The outer ends of a track's axles on a washing robot need a common support, 4 mm outside the belt, in spray and at least 15 mm above the glass. With x rearward from the robot's middle and heights from the glass, it holds the drive shaft's bearing (28 mm outside, 8 wide) at (-247, 75), which must float along its axis by 1 mm; four roller axles with M5 end screws at x = ±50 and ±150, height 29; a 12 mm idler axle at (251, 57) that slides 12 forward and 6 back; the two M4 screws of its tensioner at x = 222, heights 48 and 66; and three M6 spacers at x = -145, 15 and 175, height 68. The spacers stand on a welded hull and may be off by half a millimetre; 600 plates a year, for left and right.

Everything here lies in one plane, so this is a flat plate, laser-cut from 6061. It is 8 mm thick, the width of the bearing, whose seat is then bored to 28.01 mm so that the ring can slide.

The bearing must decide where the plate sits, since the welded hull is not exact. So the M6 holes are 7.5 mm wide and the M5 holes 6 mm. The plate is pushed over the shaft's bearing first and its screws are tightened last.

An M4 thread 18.5 mm behind the bearing's centre takes a screw with a 12 mm washer. This overlaps the outer ring by 1.5 mm and keeps the bearing from leaving outward.

The plate runs from height 20 to 82, and rises to 98 round the bearing, which leaves 9 mm of metal above it. The idler's slot is 12.3 mm wide.

Every cut goes right through. One part therefore serves both sides of the robot, turned over.

CAD program (CadQuery, mm):

```python
"""Side plate. Lies flat, y its height above the glass."""

import math
import cadquery as cq

TRACK_PITCH = 10
TRACK_TEETH = 137
TRACK_LAND = 0.92
TRACK_TOOTH = ((2.65, 0), (1.75, 2.5))  # half width and depth, at root and tip
DRIVE_X = -247
DRIVE_Z = 75
WHEEL_TEETH = 43
WHEEL_PITCH_R = WHEEL_TEETH * TRACK_PITCH / math.tau
TIP_DEPTH = TRACK_LAND + TRACK_TOOTH[1][1]
TIP_Z = DRIVE_Z - WHEEL_PITCH_R + TIP_DEPTH  # tooth tips of the lower run
IDLER_D = 94
IDLER_TRAVEL = (-12, 6)  # forward, where its rim passes under the rib (that takes 10.2), and back, to tension the belt
IDLER_PITCH_R, IDLER_Z = IDLER_D / 2 + TIP_DEPTH, TIP_Z + IDLER_D / 2
TRACK_RUN = (TRACK_TEETH * TRACK_PITCH - math.pi * (WHEEL_PITCH_R + IDLER_PITCH_R)) / 2
TRACK_RUN -= (WHEEL_PITCH_R - IDLER_PITCH_R) ** 2 / TRACK_RUN  # the straight part of each run
IDLER_X = DRIVE_X + TRACK_RUN
ROLLER_D, ROLLER_XS = 38, (-150, -50, 50, 150)
ROLLER_Z = TIP_Z + ROLLER_D / 2
PLATE_T = 8
PLATE_X0, PLATE_X1, PLATE_Z0, PLATE_Z1, PLATE_BOSS_Z = -276, 288, 20, 82, 98
SPACER_XS = (-145, 15, 175)
SPACER_Z = 68
KEEPER_X = DRIVE_X + 18.5
BLOCK_X = 222
BLOCK_SCREWS = 18
END_BEARING = (12, 28, 8, 17.1)
SEAT_OVER = 0.01
CLEAR = {3: 3.4, 4: 4.5, 5: 5.5, 6: 6.6, 8: 9}


def rounded(thickness, *corners):
    """A plate through corners (u, v, radius)."""
    body = cq.Workplane("XY").polyline([c[:2] for c in corners]).close().extrude(thickness)
    for u, v, radius in corners:
        body = body.edges(cq.selectors.NearestToPointSelector((u, v, thickness / 2))).fillet(radius)
    return body


BLOCK_HOLES = [(BLOCK_X, IDLER_Z + k * BLOCK_SCREWS / 2) for k in (-1, 1)]
IDLER_SLOT_W = END_BEARING[0] + 0.3
SIDE_PLATE_HOLES = ((7.5, [(x, SPACER_Z) for x in SPACER_XS]), (6, [(x, ROLLER_Z) for x in ROLLER_XS]), (CLEAR[4], BLOCK_HOLES))

plate = rounded(
    PLATE_T,
    (PLATE_X0, PLATE_Z0, 28),
    (PLATE_X1, PLATE_Z0, 30),
    (PLATE_X1, PLATE_Z1, 6),
    (DRIVE_X + 32, PLATE_Z1, 14),
    (DRIVE_X + 16, PLATE_BOSS_Z, 22),
    (PLATE_X0, PLATE_BOSS_Z, 28),
)
plate = (
    plate.faces(">Z")
    .workplane(origin=(0, 0, 0))
    .pushPoints([(IDLER_X + sum(IDLER_TRAVEL) / 2, IDLER_Z)])
    .slot2D(IDLER_TRAVEL[1] - IDLER_TRAVEL[0] + IDLER_SLOT_W, IDLER_SLOT_W)
    .cutBlind(-PLATE_T)
    .pushPoints([(DRIVE_X, DRIVE_Z)])
    .hole(END_BEARING[1] + SEAT_OVER)
    .pushPoints([(KEEPER_X, DRIVE_Z)])
    .hole(4)  # tapped M4
)
for d, spots in SIDE_PLATE_HOLES:
    plate = plate.pushPoints(spots).hole(d)

result = plate
```
